A valve spool with 6 mm of stroke needs this bush to press it onto either end stop, and to resist at least 25 N there, using two opposed 6 mm steel balls that can move only radially. Measured from the bush's inner end, which sits in a spool socket 10.5 mm in diameter and 2 mm deep, the balls stand 5 mm away at one stop and 11 mm at the other; their springs (12 mm free, 15.8 N/mm) seat 21 mm from the axis and touch each ball on a 3.8 mm circle. An M8 eye bolt runs through the bush and clamps it by the 4 mm fillet under its 18 mm eye, whose centre is 25 mm from the inner end; the bush must pass a 14 mm hole and last 500,000 throws, and 4,000 are needed a year.

With the balls at 5 and 11 mm, the ridge's crest belongs at 8 mm, so that each stop finds them on a flank. Flanks of 35° with an R1.5 crest and no flat on top drive the spool away from the middle. At the stops each spring presses 33 N, so the hold is 2 × 33 × tan 35° = 46 N before friction. Crossing the crest lifts the balls 1.1 mm.

The 10.47 mm sleeve fits the socket closely and lies about 0.6 mm below the resting balls, which therefore bear on the flank alone.

The balls roll and slide on it for 500,000 throws, so it is stainless 420, turned, hardened and ground. Ridge and front collar are both 13.8 mm: they pass the 14 mm hole, and one collet grips both for the second operation.

The front mouth has the form of the bolt's 4 mm fillet, so the clamping force spreads over a seat instead of an edge.

CAD program (CadQuery, mm):

```python
"""Detent bush."""

from math import cos, radians, sin, sqrt, tan
import cadquery as cq

BODY_L = 72
FRONT_L = 11
BRACKET_L = 29
STROKE = 6
NOSE_L = 2.5
SOCKET_DEPTH = 2
M8 = 8
EYE_D = 18
EYE_R = 4
BUSH_D, SLEEVE_D, BUSH_BORE, BUSH_L, BUSH_CHAMFER, COLLAR_AT = 13.8, 10.47, 8.2, 17.6, 0.3, 13.1
RIDGE_ANGLE, RIDGE_R = 35, 1.5  # one ridge with no flat on top: its flanks press the spool onto either stop
FRONT_X = -BODY_L / 2 - FRONT_L
LEVER_X = FRONT_X - BRACKET_L / 2
DETENT_X = FRONT_X + FRONT_L / 2
SHOULDER = BODY_L / 2 - STROKE / 2  # shoulders and nose, from the spool's middle
SPOOL_NOSE = -SHOULDER - NOSE_L
BUSH_X = SPOOL_NOSE + SOCKET_DEPTH - STROKE / 2
RIDGE_AT = BUSH_X - DETENT_X + STROKE / 2
RIDGE_SLOPE, RIDGE_COS = tan(radians(RIDGE_ANGLE)), cos(radians(RIDGE_ANGLE))
RIDGE_APEX = BUSH_D / 2 - RIDGE_R + RIDGE_R / RIDGE_COS  # where the flanks would meet
EYE_THREAD_AT = sqrt((EYE_D / 2 + EYE_R) ** 2 - (M8 / 2 + EYE_R) ** 2)  # where the fillet under the eye ends
SEAT_CENTRE = (M8 / 2 + EYE_R, BUSH_X - LEVER_X - EYE_THREAD_AT)
SEAT_FOOT = (BUSH_BORE / 2, SEAT_CENTRE[1] + sqrt(EYE_R**2 - (SEAT_CENTRE[0] - BUSH_BORE / 2) ** 2))
SEAT_MID = (SEAT_CENTRE[0] - EYE_R * cos(radians(30)), SEAT_CENTRE[1] + EYE_R * sin(radians(30)))
SEAT_MOUTH = (SEAT_CENTRE[0] - sqrt(EYE_R**2 - (BUSH_L - SEAT_CENTRE[1]) ** 2), BUSH_L)

top, sleeve = BUSH_D / 2, SLEEVE_D / 2
foot = (RIDGE_APEX - sleeve) / RIDGE_SLOPE
# the ridge's round meets its flanks at this radius, this far to either side of RIDGE_AT
round_r = top - RIDGE_R + RIDGE_R * RIDGE_COS
round_z = RIDGE_R * sin(radians(RIDGE_ANGLE))

# (r, z) from the end in the spool, up the outside and back down through the seat and the bore
bush = (
    cq.Workplane("XZ")
    .moveTo(BUSH_BORE / 2, 0)
    .lineTo(sleeve - BUSH_CHAMFER, 0)
    .lineTo(sleeve, BUSH_CHAMFER)
    .lineTo(sleeve, RIDGE_AT - foot)
    .lineTo(round_r, RIDGE_AT - round_z)
    .threePointArc((top, RIDGE_AT), (round_r, RIDGE_AT + round_z))
    .lineTo(sleeve, RIDGE_AT + foot)
    .lineTo(sleeve, COLLAR_AT)
    .lineTo(top, COLLAR_AT + top - sleeve)
    .lineTo(top, BUSH_L - BUSH_CHAMFER)
    .lineTo(top - BUSH_CHAMFER, BUSH_L)
    .lineTo(*SEAT_MOUTH)
    .threePointArc(SEAT_MID, SEAT_FOOT)
    .close()
    .revolve(360, (0, 0, 0), (0, 1, 0))
)

result = bush
```
